Design the metal contact that cuts into one wire of a data cable and joins it to a circuit board. A jack has eight, so that's 8,000,000 a year. Measure down from the board's lower face. The board is 1.0 thick with a round hole of 1.0, and is wave-soldered. Below it the contact stands in a plastic pocket, which is pressed over it afterwards and has to stay on. The pocket is 2.15 x 0.6 at its narrowest, 5.9 down, and widens slightly both ways. The next contact stands 2.6 away along the pocket's long side. The wire lies square to that side: solid copper of 0.51 to 0.64 in insulation about 1 across. It waits 9.5 down and is pushed up to 7.5, with as much as 47 N. The joint must stay tight for years at 0.5 A, indoors.

A slotted fork does the cutting and the gripping in one stroke. Its V mouth, 1.0 wide at the tip, parts the insulation. The slot behind it is 0.38 wide, 0.13 under the thinnest copper, so the tines stay sprung against the wire. The wire stops 2.8 short of the slot's round end. On thick copper the tines spread until the pocket backs them.

I stamp it from 0.46 phosphor bronze in a progressive die and tin it. The slot is 0.8 of the sheet's thickness, which a punch can bear at this volume.

The body is 2.0 wide. Its square shoulders lie flat on the board and pass on the pressing load. The tail is 0.95 × 0.46, or 1.06 over its corners, so it holds itself in the 1.0 hole until it is soldered. A barb on each edge bites into the pocket; the two are staggered by 1.2 so that neighbours stay apart. In the two front pockets, which open into the hooks' slits, they hardly grip.

The model, in CadQuery:

```python
"""IDC blade."""

import cadquery as cq

PLAY = 0.1
BOARD_Z = 13.6
BOARD_T = 1.0
LEAD_Z = 15.05
BLADE_W, BLADE_T, BLADE_L, BLADE_R, BLADE_TAIL, BLADE_POINT = 2.0, 0.46, 9.9, 0.2, 0.95, 0.5
BITE, BITE_RAMP, BITE_Y = 0.18, 0.8, (-1.2, -2.4)  # a barb on each edge, staggered so that neighbours stay apart
FORK_W, FORK_L, VEE_W, VEE_L = 0.38, 5.0, 1.0, 1.0  # for copper of 0.51 to 0.64, which comes to lie 2.6 from the fork's root


def mirrored(*half):
    """A half outline and its mirror image about u = 0."""
    return (*half, *((-u, v) for u, v in half[::-1]))


def blade_outline():
    """The corners of a blade: its barbs bite into the pocket, its shoulders, on y = 0, bear on the board, and its tail is pressed in."""
    edge, tail = BLADE_W / 2, BLADE_TAIL / 2
    right, left = ([(edge, -BLADE_L), (edge, y - BITE_RAMP), (edge + BITE, y), (edge, y + BITE), (edge, 0),
                    (tail, 0), (tail, BOARD_T), (BLADE_POINT / 2, LEAD_Z - BOARD_Z)] for y in BITE_Y)
    return (*right, *((-x, y) for x, y in left[::-1]))


def blade_radius(x, y):
    """The radius at a blade's corner; the tail's root is sharp, so that the shoulders lie flat."""
    return 0 if abs(x) < BLADE_TAIL and abs(y) < PLAY else BLADE_R


def fork_outline():
    """The V mouth that cuts the insulation, and the slot that grips the copper; the pocket backs the spread tines."""
    return mirrored((VEE_W / 2, -BLADE_L - VEE_L), (VEE_W / 2, -BLADE_L), (FORK_W / 2, VEE_L - BLADE_L), (FORK_W / 2, FORK_L - BLADE_L))


fork = (
    cq.Workplane("XY")
    .polyline(fork_outline()).close()
    .extrude(BLADE_T)
    .union(cq.Workplane("XY").center(0, FORK_L - BLADE_L).circle(FORK_W / 2).extrude(BLADE_T))
)

blade = (
    cq.Workplane("XY")
    .polyline(blade_outline()).close()
    .extrude(BLADE_T)
    .edges("|Z")
    .filter(lambda e: blade_radius(e.Center().x, e.Center().y) > 0)
    .fillet(BLADE_R)
    .cut(fork)
)

result = blade
```
